A 25 kg laser source, 88 mm wide, slides blind into a cabinet from the front until its front flange seats, and its back must then be caught and held sideways, by one guide on the floor and the same guide upside down under the deck; this takes 800 a year. With the datum on the mounting surface, at the middle of the source's back, the source begins 26.5 mm from the floor or 27.5 from the deck, and M6 nuts lie 17 mm behind and 22 to each side. On the floor, the 2 mm thick feet of the source's rail begin 10 mm ahead of the datum and reach 53 mm to each side, and a socket on the source's back begins 55 mm up; if the cabinet is tipped on its side, each guide takes a quarter of the source's weight, 61 N.

Nobody can see or reach the source's back as it goes in, so the guide has to find it. I fold a fork from 2 mm galvanised sheet, with two arms 88.6 mm apart that leave 0.3 mm a side. Their ends flare by 4 mm over the last 15, and so catch a source that comes in up to 4.3 mm off line.

The web between the arms stays 1 mm behind the source. If it touched, the front flange might not seat.

The fork is 45 mm high, which laps the source by 18.5 mm at the floor and 17.5 at the deck, and ends below the socket. The arms start 6 mm up: this frees the foot's bend and clears the rail's feet by 4 mm. The foot turns backward, where its two screws can be reached.

With the cabinet on its side, an arm sees at most 61 x 26 / (39 x 2² / 6) = 61 MPa at the web.

The model, in CadQuery:

```python
"""Laser guide. Flared fork that takes the back of the source as it slides home, on the floor and under the deck."""

from math import atan2, cos, sin, tan
import cadquery as cq

BRACKET = 2
CLEAR = {2.5: 2.9, 3: 3.4, 4: 4.5, 5: 5.5, 6: 6.6}
LASER = (460, 88, 440)
GUIDE_H = 45
GUIDE_PLAY = 0.3
GUIDE_WEB = -1
GUIDE_HOLES = [(-17, y) for y in (-22, 22)]

half, relief = LASER[1] / 2 + GUIDE_PLAY, 3 * BRACKET
arm = [(40, half + 4), (25, half), (GUIDE_WEB, half)]
flare = atan2(4, 15)
bend = 25 - BRACKET * tan(flare / 2)
back = [
    (40 - BRACKET * sin(flare), half + 4 + BRACKET * cos(flare)),
    (bend, half + BRACKET),
    (GUIDE_WEB - BRACKET, half + BRACKET),
]

# Fork: web and two flared arms
inside = arm + [(x, -y) for x, y in arm[::-1]]
outside = back + [(x, -y) for x, y in back[::-1]]
fork = (
    cq.Workplane("XY", origin=(0, 0, relief))
    .polyline(inside + outside[::-1])
    .close()
    .extrude(GUIDE_H - relief)
)
for x, r in [
    (GUIDE_WEB - BRACKET, 2 * BRACKET),
    (GUIDE_WEB, BRACKET),
    (25, 2 * BRACKET),
    (bend, BRACKET),
]:
    fork = fork.edges("|Z").filter(lambda e: abs(e.Center().x - x) < 0.01).fillet(r)

# Foot: folded back from the web along the floor
foot = (
    cq.Workplane("XZ")
    .polyline([
        (GUIDE_WEB, relief),
        (GUIDE_WEB, 0),
        (-26, 0),
        (-26, BRACKET),
        (GUIDE_WEB - BRACKET, BRACKET),
        (GUIDE_WEB - BRACKET, relief),
    ])
    .close()
    .extrude(35, both=True)
    .edges("|Y and >X and <Z")
    .fillet(2 * BRACKET)
    .edges(cq.selectors.NearestToPointSelector((GUIDE_WEB - BRACKET, 0, BRACKET)))
    .fillet(BRACKET)
)

holes = cq.Workplane("XY").pushPoints(GUIDE_HOLES).circle(CLEAR[6] / 2).extrude(3, both=True)

result = fork.union(foot).cut(holes)
```
